An optical encoder needs a body that holds its lamp below a turning glass disc and its circuit board above. Heights are from the metal wall it stands on, which has a 24 mm pilot 2 mm high, three M2.5 threads on a 50 mm circle, and two 3 mm dowels on 48 mm that rise through to place the board. The board's underside is at 10 mm; the disc, 42 mm across, turns from 7.2 to 8.2 mm. The lamp is a 4.7 mm can with a 5.4 mm rim from 1.5 to 1.8 mm and its top at 6.5 mm, 18 mm off the axis, and its two legs, 2.54 mm apart, rise to the board at 24 mm. The lamp stands midway between two of the evenly spaced threads, and the dowels are 90 degrees to either side of it. Lead cores pass outside a 61 mm circle. It sees up to 100 °C; 20,000 a year.

This part holds the board's height and the lamp's place at 100 °C, so I mould it in PPS-GF40, which creeps and swells little. It is a cup of 57 mm diameter and 10 mm height with walls about 1.8 mm thick, parted at its underside.

Three posts carry the board and take the screws' clamping force straight down to the wall. At the disc's height they begin 22.3 mm from the axis, 1.3 mm outside its rim.

The dowels alone place the board. Their holes here are 3.2 mm wide, so the moulding cannot argue with them, and the pilot has 0.1 mm of play all round for the same reason.

The lamp goes in from below until its rim meets a stop, and a slot leads its legs outward. The holder ends at 6 mm, which leaves 1.2 mm to the disc. The lamp's bores have 0.5 to 1 degree of draft.

The model, in CadQuery:

```python
"""Encoder base."""

import math
import cadquery as cq

LEAD_IN = 0.5
EDGE_BREAK = 0.3
MOULD_DRAFT, LEAST_DRAFT = 1, 0.5
M25 = 2.5
M3 = 3
M4 = 4
CLEAR = {M25: 2.9, M3: 3.4, M4: 4.5}
DOWEL_D = 3
ENCODER_PILOT_D = 24
BASE_D, BASE_H, BASE_WALL, BASE_PLAY = 57, 10, 1.8, 0.1
BASE_PCD, BASE_SCREW_ANGLE, BASE_POST_D = 50, 60, 5.5
HEAD_DOWEL_PCD = 48
HEAD_DOWEL_ANGLE = 30
TRACK_R, TRACK_ANGLE = 18, 120
LAMP_D, LAMP_RIM_D, LAMP_FOOT, LAMP_TOP = 4.7, 5.4, 1.5, 6.5  # TO-46
LAMP_LEG_PITCH = 2.54
LAMP_LEG_R = 24


def polar(r, angle):
    return r * math.cos(math.radians(angle)), r * math.sin(math.radians(angle))


def circle_of(pcd, count, start=0):
    return [polar(pcd / 2, start + k * 360 / count) for k in range(count)]


def lean(length, draft):
    return length * math.tan(math.radians(draft))


HEAD_DOWELS = circle_of(HEAD_DOWEL_PCD, 2, HEAD_DOWEL_ANGLE)
BASE_SCREWS = circle_of(BASE_PCD, 3, BASE_SCREW_ANGLE)

draft = lean(BASE_H, MOULD_DRAFT)
bore, room = ENCODER_PILOT_D / 2 + BASE_PLAY, BASE_D / 2 - BASE_WALL
base = (
    cq.Workplane("XZ")
    .polyline([
        (bore, EDGE_BREAK),
        (bore + EDGE_BREAK, 0),
        (BASE_D / 2, 0),
        (BASE_D / 2 - draft, BASE_H),
        (room, BASE_H),
        (room - draft, BASE_WALL),
        (bore, BASE_WALL),
    ])
    .close()
    .revolve(360, (0, 0, 0), (0, 1, 0))
)

# Screw posts, round inwards and square into the wall
post_x, post_r = BASE_PCD / 2, BASE_POST_D / 2
post = (
    cq.Workplane("XY")
    .moveTo(post_x, -post_r)
    .lineTo(post_x + post_r, -post_r)
    .lineTo(post_x + post_r, post_r)
    .lineTo(post_x, post_r)
    .threePointArc((post_x - post_r, 0), (post_x, -post_r))
    .close()
    .extrude(BASE_H, taper=LEAST_DRAFT)
)
for k in range(len(BASE_SCREWS)):
    angle = BASE_SCREW_ANGLE + k * 360 / len(BASE_SCREWS)
    base = base.union(post.rotate((0, 0, 0), (0, 0, 1), angle))

screw_holes = (
    cq.Workplane("XY")
    .pushPoints(BASE_SCREWS)
    .circle(CLEAR[M25] / 2)
    .extrude(BASE_H, taper=LEAST_DRAFT)
)
dowel_holes = (
    cq.Workplane("XY")
    .pushPoints(HEAD_DOWELS)
    .circle(DOWEL_D / 2 + BASE_PLAY)
    .extrude(BASE_H, taper=LEAST_DRAFT)
)
base = base.cut(screw_holes).cut(dowel_holes)

# Lamp holder, with a stop for the lamp's rim and a slot for its legs
lamp = cq.Plane(
    origin=(*polar(TRACK_R, TRACK_ANGLE), 0),
    xDir=(*polar(1, TRACK_ANGLE), 0),
    normal=(0, 0, 1),
)
holder = (
    cq.Workplane(lamp)
    .circle(LAMP_D / 2 + BASE_WALL)
    .extrude(LAMP_TOP - LEAD_IN, taper=MOULD_DRAFT)
)
lamp_hole = (
    cq.Workplane(lamp)
    .circle(LAMP_D / 2 + BASE_PLAY)
    .extrude(LAMP_TOP, taper=LEAST_DRAFT)
)
leg_slot = (
    cq.Workplane(lamp)
    .rect(LAMP_LEG_R - TRACK_R + 1, LAMP_LEG_PITCH + 1, centered=(False, True))
    .extrude(LAMP_TOP, taper=MOULD_DRAFT)
)
rim_recess = (
    cq.Workplane(lamp)
    .circle(LAMP_RIM_D / 2 + BASE_PLAY)
    .extrude(LAMP_FOOT + EDGE_BREAK, taper=MOULD_DRAFT)
)
base = base.union(holder).cut(lamp_hole).cut(leg_slot).cut(rim_recess)

result = base
```
